Design the front side plate of a folding knife's frame; 1,000 a year. Datum: pivot centre on the plate's outer face, x to the butt, y to the spine, z outward. The handle runs from x = -10 to 98, with its spine at y = 10.8.

Pins through the plate:
- pivot, 3 mm, at (0, 0)
- lock spring, 2 mm, at (50, 8.9), 290 N; its other pin, 2 mm, at (90, 1)
- blade stop, 1.5 mm, at (12.2, 6.9)
- cover, 2 mm, at (17.5, 8.9), (17.5, -4.2), (47.5, -6.4)
- rivets, 1.2 mm, at (82.2, 4.45), (85.2, 4.45), (53, -1.6), (75, -1.6)

A 3 mm wide lever rocks on a 1 mm axle along y at x = 20, y = 2.5, z = 1.6. Its 2 mm catch pin passes through at (7, 2.5), swings slightly along x and carries 41 N along y. A 3.5 mm strip spring at y = 4.45 dips 0.4 mm below the outer face at x = 40 to 50. The lock spring's head, 4 mm wide in a 2.5 mm channel, rises through the spine between x = -5 and 8. Damp, oiled use.

The plate has to be a bearing, a guide and a frame at once, so I make it from 1 mm brass C260, which bends well and doesn't rust. The lock spring's pin loads it with 290 / (2 × 1) = 145 MPa.

Two ears are bent up from the plate itself to carry the axle, 3.3 mm apart for the 3 mm lever. Their inside bend radius is 0.8 mm, and 0.7 mm reliefs beside them keep the bend from tearing. Both axle holes are drilled in line after bending.

The catch pin gets a slot of 2.7 × 2.1 mm: close across y, where the load is, and longer along x, where the pin swings. It is shaved to size after laser cutting. A window gives the strip spring room to dip.

The notch for the lock spring's head is open at the spine, and its rear end overhangs at 47 degrees, as the head's own 45 degree end lies once it has risen, so it also stops the head when it is pulled. Rivet and cover-pin holes are countersunk on the blade's side, so that the heads finish flush.

CAD program (CadQuery, mm):

```python
"""Front liner."""

from math import cos, radians, sin, sqrt
import cadquery as cq

NOSE_X, BUTT_X, SEAM_X = -10, 98, 7.5
SPINE_Y, NOSE_TOP_Y = 10.8, 10.1
BELLY = [(-12, -6.7), (7, -7.3), (20, -7.8), (35, -9.3), (49, -10.4), (62, -9.8), (75, -9.3), (86, -10.7), (93, -13.6), (101, -19)]
BUTT_R = 90
BUTT_CENTRE = (BUTT_X - BUTT_R, -7.5)
CORNER_R = 0.6
LINER_T = 1
PIVOT_D = 3
PIN_D = 2
PIN_HOLE = 2.05
PIN_SINK_D = 2.8
MIDDLE_PIN, BUTT_PIN, SPINE_PIN = (50, 8.9), (90, 1), (17.5, 8.9)
BELLY_PINS = [(17.5, -4.2), (47.5, -6.4)]
SCALE_PINS = [SPINE_PIN, *BELLY_PINS]
TANG_R = 7.3
KICK_LEAN = 5.55
STOP_D = 1.5
STOP_HOLE = 1.55
STOP_REACH = 11.5
HEAD_TOP_Y = 10.3
HEAD_END_X = 5.2
HEAD_PAD = [(NOSE_X, HEAD_TOP_Y), (HEAD_END_X, HEAD_TOP_Y), (HEAD_END_X + HEAD_TOP_Y, 0), (NOSE_X, 0)]
NOTCH = (-5.2, 6, 8.8, 14)  # in the liners, for the head
LOCK_SEAT, LOCK_LIFT = 0.85, 3.2  # degrees from free: locked, and pulled to its stop
BACK_FREE_X = MIDDLE_PIN[0] - 2 * PIN_D
LOCK_HINGE = (BACK_FREE_X, MIDDLE_PIN[1])
ROCKER_Y = 2.5
CATCH_X = 7
CATCH_D = 2
GUIDE, GUIDE_L, GUIDE_W = (CATCH_X + 0.1, ROCKER_Y), 2.7, CATCH_D + 0.1  # the liner's slot, which leads the pin to its hole
AXLE_X = 20
AXLE_H = 1.6
AXLE_HOLE = 1.05
ROCKER_W = 3
EAR_GAP, EAR_R, EAR_H, EAR_BEND_R, EAR_RELIEF = ROCKER_W + 0.3, 1.5, 2.8, 0.8, 0.7
AXLE_L = EAR_GAP + 2 * LINER_T
BEND_K = 0.38
EAR_FOOT = EAR_GAP / 2 - EAR_BEND_R
EAR_BEND = radians(90) * (EAR_BEND_R + BEND_K * LINER_T)
EAR_REACH = EAR_FOOT + EAR_BEND + EAR_H - EAR_BEND_R
STRIP_W = 3.5
STRIP_Y = 4.45
STRIP_TIP_X = 40.5
STRIP_DIP_X = 50
RIVETS = [(82.2, STRIP_Y), (85.2, STRIP_Y)]
RIVET_HOLE = 1.25
RIVET_HEAD_D = 2
KNOB = (69, 0.9)
THROW = 4
SLIDE_W = 3
POST_D = 2
FINGER_ROOT_X = 51
LUG_X = 77
SLIDE_Y = KNOB[1] - SLIDE_W / 2
POSTS = [(x, SLIDE_Y - POST_D / 2) for x in (FINGER_ROOT_X + POST_D, LUG_X - THROW / 2)]
ROOM, HOLLOW_R = 0.3, 0.8


def turned(point, angle, centre=(0, 0)):
    """A point turned about a centre, by degrees."""
    x, y = point[0] - centre[0], point[1] - centre[1]
    c, s = cos(radians(angle)), sin(radians(angle))
    return (centre[0] + x * c - y * s, centre[1] + x * s + y * c)


STOP_PIN = turned((STOP_REACH, TANG_R + STOP_D / 2), -KICK_LEAN)


def span(x0, y0, x1, y1, radius=0):
    """A rectangle between two corners."""
    sketch = cq.Sketch().push([((x0 + x1) / 2, (y0 + y1) / 2)]).rect(abs(x1 - x0), abs(y1 - y0)).reset()
    if radius:
        sketch = sketch.vertices().fillet(radius).reset()
    return sketch


def sink(places, d, z):
    """A 90 degree cone, d across at z, that narrows upward."""
    cone = cq.Solid.makeCone(d / 2, d / 4, d / 4)
    return cq.Workplane(origin=(0, 0, z)).pushPoints(places).eachpoint(lambda loc: cone.moved(loc), True)


def root(f):
    """Where a function that rises through zero between 0 and 1 does so."""
    low, high = 0.0, 1.0
    for _ in range(40):
        middle = (low + high) / 2
        if f(middle) < 0:
            low = middle
        else:
            high = middle
    return (low + high) / 2


def arc_middle(centre, start, end):
    """The middle of a corner's arc."""
    return centre + ((start - centre) + (end - centre)).normalized() * CORNER_R


def handle_blank():
    """The handle's outline, as thick as a liner; the belly runs into the nose and the butt by arcs."""
    belly = cq.Edge.makeSpline([cq.Vector(x, y, 0) for x, y in BELLY])
    butt = cq.Vector(*BUTT_CENTRE, 0)

    def corner_centre(d):
        tangent = belly.tangentAt(d)
        return belly.positionAt(d) + cq.Vector(-tangent.y, tangent.x, 0) * CORNER_R

    nose_d = root(lambda d: corner_centre(d).x - (NOSE_X + CORNER_R))
    butt_d = root(lambda d: (corner_centre(d) - butt).Length - (BUTT_R - CORNER_R))
    nose_centre, butt_centre = corner_centre(nose_d), corner_centre(butt_d)
    belly = belly.trim(belly.paramAt(nose_d), belly.paramAt(butt_d))
    start, end = belly.startPoint(), belly.endPoint()
    nose_end = cq.Vector(NOSE_X, nose_centre.y, 0)
    butt_start = butt + (butt_centre - butt).normalized() * BUTT_R

    butt_top_x = BUTT_CENTRE[0] + sqrt(BUTT_R**2 - (SPINE_Y - BUTT_CENTRE[1]) ** 2)
    nose_slope = (SPINE_Y - NOSE_TOP_Y) / (SEAM_X - BELLY[0][0])
    return (
        cq.Workplane()
        .add(belly)
        .toPending()
        .moveTo(end.x, end.y)
        .threePointArc(arc_middle(butt_centre, end, butt_start), butt_start)
        .threePointArc((BUTT_X, BUTT_CENTRE[1]), (butt_top_x, SPINE_Y))
        .lineTo(SEAM_X, SPINE_Y)
        .lineTo(NOSE_X, NOSE_TOP_Y + nose_slope * (NOSE_X - BELLY[0][0]))
        .lineTo(nose_end.x, nose_end.y)
        .threePointArc(arc_middle(nose_centre, nose_end, start), start)
        .wire()
        .extrude(-LINER_T)
        .edges("|Z")
        .filter(lambda e: e.Center().y > NOSE_TOP_Y and abs(e.Center().x - SEAM_X) > 1)
        .fillet(CORNER_R)
    )


def sprung(points, angle=0):
    """Where points of the locked backspring lie when it is bent by this angle from free."""
    return [turned(p, LOCK_SEAT - angle, LOCK_HINGE) for p in points]


def head_pad(angle=0):
    """The backspring is wider than the channel inside this outline; its rear end slopes at 45 degrees."""
    points = sprung(HEAD_PAD[::-1], angle)
    return cq.Sketch().polygon([*points, points[0]])


def liner_blank():
    """Notched for the backspring's head; the notch's overhanging end stops the head when it is pulled up."""
    notch = span(*NOTCH, HOLLOW_R).face(head_pad(LOCK_LIFT), mode="i")
    return (
        handle_blank()
        .cut(cq.Workplane().placeSketch(notch).extrude(-LINER_T))
        .edges("|Z")
        .edges(
            cq.selectors.NearestToPointSelector((NOTCH[0], SPINE_Y, -LINER_T / 2))
            + cq.selectors.NearestToPointSelector((HEAD_END_X, SPINE_Y, -LINER_T / 2))
        )
        .fillet(0.2)
    )


def plain_liner():
    """The middle pin locates and the butt pin has play, both in reamed holes; the scale pins are countersunk on the blade's side."""
    return (
        liner_blank()
        .pushPoints([(0, 0)])
        .hole(PIVOT_D)
        .pushPoints([MIDDLE_PIN])
        .hole(PIN_D)
        .pushPoints([STOP_PIN])
        .hole(STOP_HOLE)
        .pushPoints([BUTT_PIN, *SCALE_PINS])
        .hole(PIN_HOLE)
        .cut(sink(SCALE_PINS, PIN_SINK_D, -LINER_T))
    )


def ear_blanks(margin=0):
    """Both ears as they lie flat; with a margin, the D-shaped windows that they leave."""
    plane = cq.Plane(origin=(AXLE_X, ROCKER_Y, 0))
    foot = cq.Workplane(plane).rect(4 * EAR_R, 2 * EAR_FOOT).extrude(-LINER_T)
    return (
        cq.Workplane(plane)
        .slot2D(2 * (EAR_REACH + margin), 2 * (EAR_R + margin), 90)
        .extrude(-LINER_T)
        .cut(foot)
    )


def strip_window():
    """The return spring's tip dips into it when the button is pressed."""
    return span(STRIP_TIP_X - 2 * ROOM, STRIP_Y - STRIP_W / 2 - ROOM, STRIP_DIP_X, STRIP_Y + STRIP_W / 2 + ROOM, HOLLOW_R)


channel = span(-AXLE_L / 2, -LINER_T, AXLE_L / 2, 3 * EAR_H, EAR_BEND_R + LINER_T).face(
    span(-EAR_GAP / 2, 0, EAR_GAP / 2, 2 * EAR_H, EAR_BEND_R), mode="s"
)
ear_profile = cq.Workplane("XZ").center(0, -EAR_H).slot2D(4 * EAR_H, 2 * EAR_R, 90).extrude(AXLE_L, both=True)
axle_hole = cq.Workplane("XZ").center(0, AXLE_H).circle(AXLE_HOLE / 2).extrude(AXLE_L, both=True)
ears = (
    cq.Workplane("YZ")
    .placeSketch(channel)
    .extrude(2 * EAR_R, both=True)
    .intersect(ear_profile)
    .cut(axle_hole)
)

guide = cq.Sketch().push([GUIDE]).rect(GUIDE_L, GUIDE_W).reset().vertices().fillet(CATCH_D / 2).reset()
windows = cq.Workplane().placeSketch(strip_window(), guide).extrude(-LINER_T)
liner = (
    plain_liner()
    .cut(ear_blanks(EAR_RELIEF))
    .union(ears.translate((AXLE_X, ROCKER_Y, 0)))
    .cut(windows)
    .pushPoints(RIVETS + POSTS)
    .hole(RIVET_HOLE)
    .cut(sink(RIVETS + POSTS, RIVET_HEAD_D, -LINER_T))
)

result = liner
```
